A telescopic boom's first stage slides out of the outer section's mouth. One pad lies between the two on each of the stage's four sloping faces.

- Gap between the steel faces: 3.5 mm.
- The stage's face is flat from its ridge to 63 mm beside it; the weld takes the first few millimetres.
- The mouth ends in a flat collar, with an M6 thread for each pad, 34 mm from the ridge along the stage's face, 20 mm above that face and parallel to the boom. Its washer is 18 mm across.
- A loaded pad carries 30 kN while the stage moves at 90 mm/s, greased.
- Friction drags the pad both in and out.
- It must be replaceable with the boom assembled.
- Dust and rain; 100 a year.

Pressure decides the size. The pad reaches 70 mm into the mouth and is 56 mm wide, nearly the whole flat of the face beyond the weld: 30,000 / (70 x 56) = 7.7 MPa. Acetal carries that when greased, slides well on painted steel and takes up no water to speak of.

The sliding part is 3.1 mm thick, which leaves 0.4 mm of play in the gap. Outside the collar the pad turns up into a flange 8 mm thick and 29 mm high. When the stage runs in, the flange stops against the collar; when it runs out, one M6 screw holds it. The flange can't take the full drag, 0.2 x 30 = 6 kN; the pad's dry back must hold by friction, to be tested.

Undoing that screw lets the pad come out forwards once the load is off, without taking the boom apart. I mill the angle from a block. At 100 a year a mould would never pay.

The model, in FreeCAD:

```python
"""First stage wear pad."""

import FreeCAD as App
import Part
from FreeCAD import Vector

PX = Vector(1, 0, 0)
CLEAR = {3: 3.4, 4: 4.5, 5: 5.5, 6: 6.6, 8: 9, 10: 11, 12: 13.5, 16: 17.5}
HEX_GAP = 3.5
PAD_PLAY = 0.4
PAD_SCREW = 20
PAD_L = 70
PAD_WS = {1: 56, 2: 45, 3: 34}


def block(x0, x1, y0, y1, z0, z1):
    return Part.makeBox(x1 - x0, y1 - y0, z1 - z0, Vector(x0, y0, z0))


def make_wear_pad(stage):
    """x along the boom from the collar's face, z out of the inner section's face. Pads cover that face's width and run greased."""
    half = PAD_WS[stage] / 2
    part = block(-PAD_L, 8, -half, half, PAD_PLAY, HEX_GAP)
    part = part.fuse(block(0, 8, -half, half, HEX_GAP, PAD_SCREW + 9))
    part = part.cut(Part.makeCylinder(CLEAR[6] / 2, 8, Vector(0, 0, PAD_SCREW), PX))
    return part.removeSplitter()


result = make_wear_pad(1)
Part.show(result)
```
